A single screw holds each propeller of a racing quadcopter. This washer spreads its force over the plastic hub and centres the screw.

- Hub: flat top about 12 mm across, 5 mm bore, 6.5 to 8 mm high. Three pockets open in the top, between radii of 3.8 and 5.3 mm.
- The motor shaft ends inside the bore, 1 mm below the top of the lowest hub.
- Screw: M3 × 10 cap screw, head 5.5 mm across. It must enter the shaft by at least 4 mm through the 8 mm hub, where the shaft ends 2.5 mm down.
- Clamping force about 830 N.
- Spins at up to 25,000 rpm, outdoors; taken off at every propeller change.
- 4,000 a year.

Plastic creeps under a bare screw head, so the washer has to be wide at the hub and narrow at the head: a cone. It is turned from aluminium 6061-T6, which keeps all its faces on one axis at this speed, and anodised.

The base is 11 mm across and bridges the hub's pockets. About 57 mm² bears on plastic, so 830 N presses with roughly 15 MPa. A 0.8 mm land keeps the rim from being a knife edge. The top is 6 mm across, just wider than the screw head.

A nose 4.9 mm across and 0.6 mm long centres the washer in the bore and stays 0.4 mm clear of the shaft in the lowest hub. The cone is 3 mm high, which leaves 10 − 3 − 2.5 = 4.5 mm of screw in the shaft with the tallest hub. The bore is 3.2 mm.

The part in FreeCAD (millimetres):

```python
"""Cone washer."""

import FreeCAD as App
import Part
from FreeCAD import Vector

M3_CLEAR = 3.2
CONE_D, CONE_TOP_D, CONE_H, CONE_LAND, CONE_PILOT, CONE_PILOT_D = 11, 6, 3, 0.8, 0.6, 4.9


def section(points):
    """The half section (radius, height) of a round piece."""
    corners = [Vector(r, 0, z) for r, z in points]
    return Part.Face(Part.makePolygon(corners + corners[:1]))


bore, pilot = M3_CLEAR / 2, CONE_PILOT_D / 2
cone = section([(bore, -CONE_PILOT), (pilot - 0.2, -CONE_PILOT), (pilot, 0.2 - CONE_PILOT), (pilot, 0), (CONE_D / 2, 0), (CONE_D / 2, CONE_LAND),
                (CONE_TOP_D / 2, CONE_H), (bore, CONE_H)]).revolve(Vector(0, 0, 0), Vector(0, 0, 1), 360)

result = cone
Part.show(result)
```
